In a drone's direct-drive motor, this shaft joins the spinning bell to its bearings. From the motor's foot, two bearings of 17 mm bore sit at 4 to 14 mm and 42 to 52 mm, and the bell's 18 mm bore runs from 52 to 63 mm. The propeller hub lies on the bell and needs centring in its 22 mm bore. The rotor pulls with up to 450 N, upward or downward, and sudden pitching adds 50 N m of bending at 3,250 rpm; the torque passes from bell to hub by other screws. An M8 screw with a washer comes in from the foot to clamp the inner rings, which a spacer of 17.1 mm bore round the shaft holds apart from 14 to 42 mm. Spray reaches it. The yearly need is 160.

As no torque passes through it, the shaft is sized by bending: 50 N m on a solid 17 mm section gives 104 MPa at the upper bearing. Stainless 303 stands that, resists the spray and cuts cleanly.

Journals, press seat and head are turned in one chucking, so they run true to each other. The journal is 16.99 mm and slides into the bearings. The seat is 18.05 mm, a 0.05 mm press in the bell, with a short cone to lead it in. The 21.95 mm head rests on the bell, so the rotor's pull doesn't depend on the press fit, and it stands 3 mm proud to centre the hub.

The lower end stops 0.5 mm inside the bearing's face, so the washer clamps the ring and not the shaft. The M8 thread is 17 mm deep and ends well below the upper bearing.

The model, in CadQuery:

```python
"""Motor shaft."""

import cadquery as cq

MOTOR_H = 63
BEARING_BORE = 17
BEARING_W = 10
BEARING_ZS = (4, 42)
JOURNAL = BEARING_BORE - 0.01
CORE_TOP = BEARING_ZS[1] + BEARING_W
SEAT_D, SEAT_PRESS, HEAD_D, HEAD_H, SHAFT_END, SHAFT_TAP = 18, 0.05, 22, 3, BEARING_ZS[0] + 0.5, 17


def half_section(points):
    """Half section (radius, z) of a turned piece."""
    return cq.Workplane("XZ").polyline(points).close()


SHAFT_OUTLINE = [(JOURNAL / 2 - 0.5, SHAFT_END), (JOURNAL / 2, SHAFT_END + 0.5), (JOURNAL / 2, CORE_TOP + 0.2), ((SEAT_D + SEAT_PRESS) / 2, CORE_TOP + 1.2),
                 ((SEAT_D + SEAT_PRESS) / 2, MOTOR_H), ((HEAD_D - 0.05) / 2, MOTOR_H), ((HEAD_D - 0.05) / 2, MOTOR_H + HEAD_H - 0.5), (HEAD_D / 2 - 0.5, MOTOR_H + HEAD_H)]

shaft = (
    half_section([(0, SHAFT_END), *SHAFT_OUTLINE, (0, MOTOR_H + HEAD_H)])
    .revolve(360, (0, 0, 0), (0, 1, 0))
    .faces("<Z").workplane()
    .hole(8, SHAFT_TAP)  # M8
)

result = shaft
```
